- Corner upright of a welded stand under a measuring table. It ties the rails together and is seen from outside.
- Datum: its lower end, which hangs 20 mm above the floor. The upper end is at 618, flush with the top rails.
- Two end rails, 80 deep and 140 high with R10 corners, butt against one side, centred at 90 and 548.
- Two side rails, 80 square, butt against the adjoining side, centred at 86 and 578.
- On the two posts of one long side, two sills, 80 square, butt against the side rails' face too, centred at 86 and 524. They straddle the joint with the end rails: 27 mm of their width lies on the post, 33 clear of the side rails.
- Outer faces of post and rails are flush. The end rails stop 140 mm short of the stand's outer side.
- The table's weight goes to the floor elsewhere. The post sees handling and racking loads.
- Indoor workshop. The whole stand is coated after welding.
- 1000 a year.

The post has to fill a corner 140 by 80 mm and give two pairs of rails a face to be welded to. Rectangular S235 tube of 140 x 80 x 5 does that with one saw cut at each end, and it welds to the rails without preparation.

Its 80 mm side has the same width and R10 corners as the end rails, so the joint lines up on both sides. The 140 mm side leaves room beside the 80 mm side rails for a fillet weld. As the table's weight doesn't pass through it, the 5 mm wall is there for welding and handling, not for strength.

It is 618 long and has no holes. The sawn ends stay open. Their edges, inside and out, are brushed to 0.3 mm, because powder pulls away from a sharp edge and hands reach there.

CAD program (build123d, mm):

```python
"""Post."""

from build123d import *

BASE_Z = (20, 638)
POST_W, TUBE, TUBE_WALL, TUBE_R = 140, 80, 5, 10
EDGE_BREAK = 0.3  # large pieces of sheet and tube are brushed to this radius, for the hand and so that the powder covers their edges
UP = (0, 0, 1)


def span(pair):
    return pair[1] - pair[0]


def along_z(section, z, mode=Mode.ADD):
    """Extrudes a plan between two heights."""
    extrude(Plane.XY.offset(z[0]) * section, amount=span(z), dir=UP, mode=mode)


def creased(solid, edge):
    at = edge @ 0.5
    normals = [face.normal_at(at) for face in solid.faces() if any(edge.is_same(other) for other in face.edges())]
    return normals[0].get_angle(normals[-1]) > 2


def break_edges(sheet, t, radius, but=lambda at: False):
    """Rounds the cut edges on both faces of sheet t thick, but for those that are picked out; with radius 0 they stay as cut."""
    if radius:
        fillet([edge for edge in sheet.edges() if abs(edge.length - t) > 0.1 and creased(sheet, edge) and not but(edge @ 0.5)], radius)


def box_tube(w, h):
    with BuildSketch() as section:
        RectangleRounded(w, h, TUBE_R)
        RectangleRounded(w - 2 * TUBE_WALL, h - 2 * TUBE_WALL, TUBE_R - TUBE_WALL, mode=Mode.SUBTRACT)
    return section.sketch


with BuildPart() as p:
    along_z(box_tube(POST_W, TUBE), (0, span(BASE_Z)))
    break_edges(p.part, TUBE_WALL, EDGE_BREAK)  # the sawn ends stay open

result = p.part
```
